Design the sheet for the core of an eight-pole servo rotor. The core is 72 mm long, in two halves, and carries one row of eight magnets on each half.

The magnets are 40 degree arcs with an inner radius of 34.05 mm, glued on and held down by a band. They need something to set their spacing. The shaft seat is 36 mm, with a 10 mm wide key that stands 3 mm out of it.

The stator has twelve slots, so the rotor cogs every 15 degrees. The two magnet rows must be offset by 7.5 degrees to cancel this, and we want one kind of sheet for both halves.

Peak torque is 21.6 N m over the whole core, and top speed is 3000 rpm. We need 5,000 cores a year.

The offset decides this sheet. Its keyway lies 3.75 degrees off the middle of a pole. Turn one half of the core over and its poles lie 3.75 degrees off the other way, which makes the 7.5 degrees with a single die.

The sheet is M400-50A, 0.5 mm thick, with bonding varnish. Bore, keyway and rim are punched at one stroke, so their angles cannot drift apart.

The core is 68 mm across, which leaves 0.05 mm of glue under the magnets. Between two magnets there is 5 degrees of room, or 2.97 mm at their inner radius. Eight ribs, 2.6 mm wide and 1 mm high, fill most of it and space the magnets with about 0.2 mm a side.

The bore is 36.05 mm, so the packs slide on. The keyway is 10.04 mm wide and reaches 3.3 mm beyond the seat, which clears the key's top by 0.3 mm.

The part in build123d (millimetres):

```python
"""Rotor lamination."""

from build123d import *

SHEET = 0.5
POLES, SKEW, CORE_D, CORE_BORE, RIB_W, RIB_H = 8, 7.5, 68, 36.05, 2.6, 1
ROTOR_KEY = (10, 8, 70, 5, 3.3)
CORE_SEAT_D = 36

# the keyway lies half the skew off a pole, so the half of the stack that is turned over carries the offset row
with BuildPart() as lamination:
    with BuildSketch():
        Circle(CORE_D / 2)
        with PolarLocations(CORE_D / 2, POLES, 180 / POLES + SKEW / 2):
            RectangleRounded(2 * RIB_H, RIB_W, 0.3)
        Circle(CORE_BORE / 2, mode=Mode.SUBTRACT)
        with Locations((0, CORE_SEAT_D / 2)):
            RectangleRounded(ROTOR_KEY[0] + 0.04, 2 * ROTOR_KEY[4], 0.3, mode=Mode.SUBTRACT)
    extrude(amount=SHEET)

result = lamination.part
```
